Two parallel lifting arms of a scissor lift must stay square to each other. The arms are 60 × 50 mm boxes with 4 mm walls, their inner faces are 201 mm apart, and they are 1,180 mm long between pivot and roller. A stiff yoke already joins them near the rollers; this part joins them 110 mm from the pivots. The platform above can push sideways with about 1 kN when it is slightly out of level or people lean on its rail. The joint is permanent, and the lift works outdoors in rain and mud, so the welded frame is galvanised. One goes into each machine, 40 a year.

A side force of 1 kN on 1,180 mm of arm makes 1.2 kN·m, which tries to rack the frame. Shared over the ends of tube and yoke, about 0.3 kN·m reaches each end of this tube. On a section of 48.3 × 5 mm, with a modulus of 6.7 cm³, that is 44 MPa.

A round tube suits the place, since it is equally stiff whichever way the arms try to move. Its 48.3 mm also fits on the 60 mm side of the arm, where it just fills the flat between the rounded corners, and it can be welded all round.

The tube is sawn square to 201 mm, so its length sets the distance between the arms in the jig. Welding closes both ends, so two 12 mm holes, one near each end, let the hot air out. Nothing else is machined.

The zinc bath and the rain set the place of the holes. With a single 8 mm hole in the middle, pickling acid and air stay caught in both ends, where the hot zinc can make the acid spurt out as steam; and if the hole faces up, rain runs in and stays. The two 12 mm holes lie 15 mm from each end and on opposite sides, so that air leaves at the top and zinc at the bottom when the tube hangs aslant in the bath. With both on the underside, air would stay caught at the higher end. The tube must lie in the jig so that one hole faces up and the other down when the lift is folded, and a plastic plug must close the upper one after the bath. Racking bends the tube in the plane of the arms, so holes above and below lie on the neutral axis and hardly weaken it.

The part in CadQuery (millimetres):

```python
"""Upper cross tube."""

import cadquery as cq

ARM = (70, 50, 4)  # arm of the machine's lower lift; the arms here are 60 x 50 x 4, and only the 50, which both share, is used
ARM_CLEAR, ARM_GAP = 8, 6.5
CROSS_TUBE = (48.3, 5)
VENT_D, VENT_AT = 12, 15  # holes for air, acid and zinc, and how far each lies from its end of the tube
TRACK_X = 215
OUTER_LANE = -ARM_CLEAR - ARM[1] / 2  # middle of an outer arm, from the open side of the channel in which its roller runs, TRACK_X from the middle of the lift
INNER_LANE = OUTER_LANE - ARM[1] - ARM_GAP

half = TRACK_X + INNER_LANE - ARM[1] / 2

d, wall = CROSS_TUBE
tube = cq.Workplane("XY").circle(d / 2).circle(d / 2 - wall).extrude(half, both=True)
for s in (-1, 1):  # one faces down and one up when the lift is folded; the upper one is plugged after the zinc bath
    vent = (
        cq.Workplane("XZ", origin=(0, s * d / 2, s * (half - VENT_AT)))
        .circle(VENT_D / 2)
        .extrude(s * (wall + 2))
    )
    tube = tube.cut(vent)

result = tube
```
